Two of these in each drive tray, 1,000,000 a year, carry the light of status lamps at the back of a server bay to the front, where there is no power. Measured from the tray floor's front edge and mid-height, the 2 mm square lamp faces the pipe just behind 179 mm, 3.2 mm from mid-height, and the light must leave straight ahead through a 3 mm square window 10.7 mm in front, 10.5 mm from mid-height. Between them the pipe lies in a channel 2.2 mm wide, straight up to 153 mm and swung in by 175 mm, in a gap of 3.5 mm between a plastic web 1.4 mm thick and a steel wall; the web has a 1.2 mm hole at 153 mm and a slot at 70 mm to locate it, and the channel's wall on the side away from mid-height is open from 88 to 92 mm. The second pipe mirrors the first about mid-height.

Clear acrylic from a polished mould carries light by reflection at its own surface, so the rod should touch as little as possible. I make it 2 mm square to match the lamp, which leaves air round it in the channel. Only two cross pegs, 1 mm thick and 4.3 mm long, hold it: they enter the web on one side and space the rod from the steel wall on the other.

The offset from 10.5 to 3.2 mm is taken in two gentle bends of 16 mm radius, eight times the rod's width, so that little light escapes there. Both ends run straight and are cut square, so the light enters and leaves along the axis.

The pegs stick out equally on both sides. Turned half a turn about its length, the same piece therefore serves as the second pipe, and one mould makes both. The gate sits on the long straight run, far from the end faces: at 90 mm, on the side away from mid-height, where the opening in the channel's wall leaves room for its vestige.

The part in FreeCAD (millimetres):

```python
"""Light pipe. Its square front end looks out of the window; cross pegs space it between the plastic web and the steel wall"""

import math

import FreeCAD as App
import Part
from FreeCAD import Vector

PIPE = 2
PIPE_Z = 10.5
PIPE_FRONT = -10.7
PIPE_END = 179
PIPE_END_Z = 3.2
PIPE_BEND, PIPE_R, PIPE_PEG_D, PIPE_PEG_L, PIPE_PEG_YS = (157, 171), 16, 1, 4.3, (70, 153)


def bend_points(offset):
    """The start, middle and end of each of the two bends, on a line at this height above the pipe's middle."""
    angle = math.atan2(PIPE_Z - PIPE_END_Z, PIPE_BEND[1] - PIPE_BEND[0])
    tangent = PIPE_R * math.tan(angle / 2)
    y0, z0 = PIPE_BEND[0] - tangent, PIPE_Z - PIPE_R
    y1, z1 = PIPE_BEND[1] + tangent, PIPE_END_Z + PIPE_R
    r0, r1 = PIPE_R + offset, PIPE_R - offset
    first = [Vector(0, y0 + r0 * math.sin(a), z0 + r0 * math.cos(a)) for a in (0, angle / 2, angle)]
    second = [Vector(0, y1 - r1 * math.sin(a), z1 - r1 * math.cos(a)) for a in (angle, angle / 2, 0)]
    return first + second


def pipe_band(width, start):
    """A band along the upper light pipe, in y and z, which swings in to the lamp."""
    top, bottom = bend_points(width / 2), bend_points(-width / 2)
    start_top = Vector(0, start, PIPE_Z + width / 2)
    start_bottom = Vector(0, start, PIPE_Z - width / 2)
    end_top = Vector(0, PIPE_END, PIPE_END_Z + width / 2)
    end_bottom = Vector(0, PIPE_END, PIPE_END_Z - width / 2)
    outline = [
        Part.LineSegment(start_top, top[0]),
        Part.Arc(top[0], top[1], top[2]),
        Part.LineSegment(top[2], top[3]),
        Part.Arc(top[3], top[4], top[5]),
        Part.LineSegment(top[5], end_top),
        Part.LineSegment(end_top, end_bottom),
        Part.LineSegment(end_bottom, bottom[5]),
        Part.Arc(bottom[5], bottom[4], bottom[3]),
        Part.LineSegment(bottom[3], bottom[2]),
        Part.Arc(bottom[2], bottom[1], bottom[0]),
        Part.LineSegment(bottom[0], start_bottom),
        Part.LineSegment(start_bottom, start_top),
    ]
    return Part.Face(Part.Wire([curve.toShape() for curve in outline]))


pegs = [
    Part.makeCylinder(PIPE_PEG_D / 2, PIPE_PEG_L, Vector(-PIPE_PEG_L / 2, y, PIPE_Z), Vector(1, 0, 0))
    for y in PIPE_PEG_YS
]

pipe = pipe_band(PIPE, PIPE_FRONT).translated(Vector(-PIPE / 2, 0, 0)).extrude(Vector(PIPE, 0, 0))
pipe = pipe.multiFuse(pegs)

result = pipe
Part.show(result)
```
